Two of these plates and a bridge form one finger of an angular gripper. Sizes are from the shaft's axis.

- Shaft end Ø8.97 with a 3 mm wide, 7 mm long key, its top 5.7 mm out, pointing square to the finger toward its closing side. No play is wanted at the key.
- Bridge: joint face 19 mm out. It has a groove, 6.06 wide and 1.1 deep, on the finger's centreline, and two M3 screws 6 mm either side of it that enter 5.2 mm.
- A spacer, Ø11.4, bears on the inner face.
- The housing has a ledge 11 mm below the axis. The finger lies level over it when open, and swings up through 93°.
- An opposite finger turns 24 mm away and must not be touched at 93°.
- Torque 1.3 N·m, or 42 N at 31 mm.
- All four in a gripper should be one part; 6,000 a year.

Milled from C45 flat bar and nickel plated, the plate is 7 mm thick, as long as the key. It is 21 mm wide, which leaves 0.5 mm over the ledge, and its round nose keeps that gap as it swings. The closing edge falls away by 0.6 mm toward the bridge, to keep the two fingers apart past parallel.

The bore is reamed to 9 mm and the keyway broached. An M3 thread in the rim lets a set screw press the key down, which takes out the play. At the key's flank 1.3 N·m makes 290 N, or about 29 MPa.

A tongue, 6 mm wide and 1 mm high, fits the bridge's groove and takes the jaw force across the joint, so the screws take no shear from it. The plate is symmetrical through its thickness, so one part serves both sides of both fingers.

CAD program (CadQuery, mm):

```python
"""Side plate. The shaft runs along Y, the tongue points to +X and the keyway to +Z."""

from math import radians, tan
import cadquery as cq

EDGE_BREAK = 0.2
DRILL_POINT = 140
PITCH = {3: 0.5, 4: 0.7, 5: 0.8, 6: 1}  # ISO metric coarse threads
MOUNT_M, MOUNT_SINK = 6, 0.5
FINGER_W = 21
PLATE_T, PLATE_NOSE, PLATE_JOINT = 7, 10, 19
PLATE_BORE, PLATE_BORE_CHAMFER, PLATE_KEYWAY_TOP = 9, 0.5, 6.4
CLOSING_RELIEF = 0.6  # the inner edge falls away toward the bridge, so that the fingers would meet only 2 degrees past their stop
TONGUE_W, TONGUE_H = 6, 1
SCREW_M = 3
SCREW_Z = 6
SCREW_THREAD = 6.5
SET_SCREW_M = 3
BRIDGE_TOP = FINGER_W / 2 - CLOSING_RELIEF
KEY_W = 3


def point_length(d):
    """Length of a drill's point."""
    return d / 2 / tan(radians(DRILL_POINT / 2))


def drill_depth(m, thread):
    """Full depth of the core hole under a blind thread."""
    return thread + 2 * PITCH[m]


def revolved(*points):
    """A round piece about Z, from its half section (radius, z)."""
    return cq.Workplane("XZ").polyline(points).close().revolve(360, (0, 0, 0), (0, 1, 0))


def drilled(d, depth):
    """The room that a drill leaves, from z = 0 down."""
    return revolved((0, 0), (d / 2, 0), (d / 2, -depth), (0, -depth - point_length(d)))


def tapped(m, thread, blind=True):
    """The room of a tapped hole with its countersink, from z = 0 down."""
    sink = MOUNT_SINK if m == MOUNT_M else PITCH[m] / 5
    hole = revolved((0, 0), (m / 2 + sink, 0), (m / 2, -sink), (m / 2, -thread), (0, -thread))
    if blind:
        hole = hole.union(drilled(m - PITCH[m], drill_depth(m, thread)))
    return hole


half = FINGER_W / 2
nose_x, tip = half - PLATE_NOSE, PLATE_JOINT + TONGUE_H
plate = (
    cq.Workplane("XZ")
    .moveTo(nose_x, -half)
    .lineTo(tip, -half)
    .lineTo(tip, BRIDGE_TOP)
    .lineTo(nose_x, half)
    .threePointArc((-PLATE_NOSE, 0), (nose_x, -half))
    .close()
    .extrude(PLATE_T / 2, both=True)
    .faces("|Y")
    .edges()
    .chamfer(EDGE_BREAK)
)

# Joint face: a tongue between two threads
plate = plate.cut(
    cq.Workplane("YZ", origin=(PLATE_JOINT, 0, 0))
    .rarray(1, TONGUE_W + half, 1, 2)
    .rect(PLATE_T, half)
    .extrude(TONGUE_H)
)
screw = tapped(SCREW_M, SCREW_THREAD).rotate((0, 0, 0), (0, 1, 0), 90)
for z in (-SCREW_Z, SCREW_Z):
    plate = plate.cut(screw.translate((PLATE_JOINT, 0, z)))

# Lead-ins of the tongue, and the corners of the joint face
plate = (
    plate.edges("|Y")
    .filter(
        lambda e: e.Center().x > tip - 0.01
        or (e.Center().x > PLATE_JOINT - 0.01 and abs(e.Center().z) > TONGUE_W)
    )
    .chamfer(EDGE_BREAK)
)

# H7 bore with its keyway, and the set screw's thread over the key
for side in ("<Y", ">Y"):
    plate = (
        plate.faces(side)
        .workplane(origin=(0, 0, 0))
        .cskHole(PLATE_BORE, PLATE_BORE + 2 * PLATE_BORE_CHAMFER, 90)
    )
plate = plate.cut(
    cq.Workplane("XY").box(KEY_W, PLATE_T, PLATE_KEYWAY_TOP, centered=(True, True, False))
)
plate = plate.cut(
    tapped(SET_SCREW_M, half - PLATE_KEYWAY_TOP, blind=False).translate((0, 0, half))
)

result = plate
```
